Between a steel helmet and the top of the wearer's head goes a pad, 600 a year, for heads up to 620 mm round. It fits the skull's inside from the crown down to a seam 8 mm below the temple pivots, which rises towards the face by 10°; another pad carries on below. At the brow the steel ends about 17 mm above the pad's lower edge, which hangs free there behind the visor. Each pivot ends inside in a nut 8 mm across flats, 3 mm proud of the steel, which must not be felt but must stay reachable with a spanner. A 1 mm cotton lining is sewn to the pad's inner face. It gets damp with sweat, and goes in after everything else.

The nuts set the thickness. Wool felt of 5 mm lies 1 mm off the steel at the sides, so a nut end 3 mm proud presses 2 mm into it and leaves 3 mm of felt over it, besides the lining.

Felt can be steamed and blocked to the dome in one piece, and it folds to go in through the neck. It follows the dome but bridges the hollow of the comb, so the head meets an even surface.

The pad bears on the steel at the crown and back, where it is glued. Its sides are left free and turn up for the spanner. The lower edge is cut on the plane of the seam, straight to butt against the next pad.

CAD program (CadQuery, mm):

```python
"""Crown pad, drawn about the middle of the pivot axis, the face towards -Y.
It is turned 10 degrees, face down, from how it sits in the helmet, so that the seam lies level."""

import math
import cadquery as cq

SHEET = 1.5
SKULL = 0
SEAT_X, SEAT_R, SEAT_BLEND = 95, 7, 18  # flat, upright seats keep both pivots on one axis
HEAD = ((96, -20, -28, -36, -42, 26, 0), (91, -47, -28, -5, -16, 26, 0), (86, -66, -25, 18, 4, 26, 0),
        (77, -86, -20, 40, 29, 26, 0), (62, -104, -14, 62, 54, 24, 0), (38, -121, -6, 85, 75, 20, 0),
        (10, -136, 3, 100, 90.5, 16, 0), (-20, -148, 6, 105, 96.5, 14, 0), (-52, -154, -8, 102, 102.5, 14, 0),
        (-83, -155, -15, 92, 100, 15, 2), (-109, -152, -22, 79, 94, 15, 8), (-127, -146, -27, 68, 87.5, 12, 12),
        (-138, -138, -29, 62, 82, 6, 13))
NECK, RIM = (-145, -130, -30, 59, 78, 2, 13), (-217, -202, -55, 112, 122, 0, 0)  # the cone of the neck plates, below this pad
FORM = (*HEAD, *(tuple(a + (b - a) * f for a, b in zip(NECK, RIM)) for f in (0, 0.1, 0.25, 0.6, 1, 1.4, 1.8)))
BACK = 14  # behind its widest each row swells by so much, which makes room for the head inside the liner
FELT = 5
LINER_TILT = 10
SEAM_Z = -8
LINER_SHIFT = (-1, 0.5, 0.5)  # of each side: it bears at crown and back, and rides on the pivot nuts at the temples
CROWN = ((-150, SEAM_Z), (150, 120))


def row_at(rows, v):
    """The row at v, on the cubic B-spline that the rows control."""
    i = min(int(v), len(rows) - 4)
    t = v - i
    shares = (1 - t) ** 3, 3 * t**3 - 6 * t * t + 4, 3 * (t + t * t - t**3) + 1, t**3
    return [sum(s * size for s, size in zip(shares, column)) / 6 for column in zip(*rows[i:i + 4])]


def level(rows, z):
    """The v of the row at height z."""
    v = 0
    for k in range(1, 24):
        step = (len(rows) - 3) / 2**k
        v += step * (row_at(rows, v + step)[0] > z)
    return v


def point(rows, angle, v):
    """A point of an egg-shaped row, from 0 degrees in front to 180 behind; round the pivot it blends into the seat."""
    z, front, widest, back, half, keel, drop = row_at(rows, v)
    s, c = math.sin(math.radians(angle)), math.cos(math.radians(angle))
    x, y = (half + keel) * s - keel, ((front + back) * c * c + (front - back) * c) / 2 + widest * s * s
    y, z = y + BACK * min(c, 0) ** 2, z - drop * c
    away = max(math.hypot(y, z) - SEAT_R, 0) / SEAT_BLEND
    return cq.Vector(x + (SEAT_X - x) / (1 + away**4), y, z)


def raised(rows, angle, v, lift):
    """That point raised by lift."""
    p = point(rows, angle, v)
    down = (point(rows, angle, v + 0.001) - p).normalized()
    out = down.cross(point(rows, angle + 0.01, v) - p).normalized()
    return p + out * lift


def body(lift, top=90, bottom=-178, rows=FORM, step=2):
    """The left half of a form grown by lift, lofted a little past the centre plane."""
    v0, v1, sections = level(rows, top), level(rows, bottom), []
    count = round(5 * (v1 - v0))
    for i in range(count + 1):
        points = [raised(rows, angle, v0 + (v1 - v0) * i / count, lift) for angle in range(-6, 187, step)]
        a, b = points[0], points[-1]
        if i in (0, count):  # flat ends
            points = [cq.Vector(p.x, p.y, a.z + (b.z - a.z) * (p.y - a.y) / (b.y - a.y)) for p in points]
        sections.append(cq.Wire.assembleEdges([
            cq.Edge.makeSpline(points, parameters=list(range(len(points)))),
            cq.Edge.makeLine(b, a),
        ]))
    return cq.Solid.makeLoft(sections)


def liner_form(depth):
    return (
        cq.Workplane(obj=body(SKULL - SHEET - depth))
        .translate(LINER_SHIFT)
        .rotate((0, 0, 0), (1, 0, 0), LINER_TILT)
    )


low, high = CROWN
half = (
    cq.Workplane("YZ")
    .moveTo(*low)
    .rect(high[0] - low[0], high[1] - low[1], centered=False)
    .extrude(130)
    .intersect(liner_form(0))
    .cut(liner_form(FELT))
)

result = half.mirror("YZ", union=True)
```
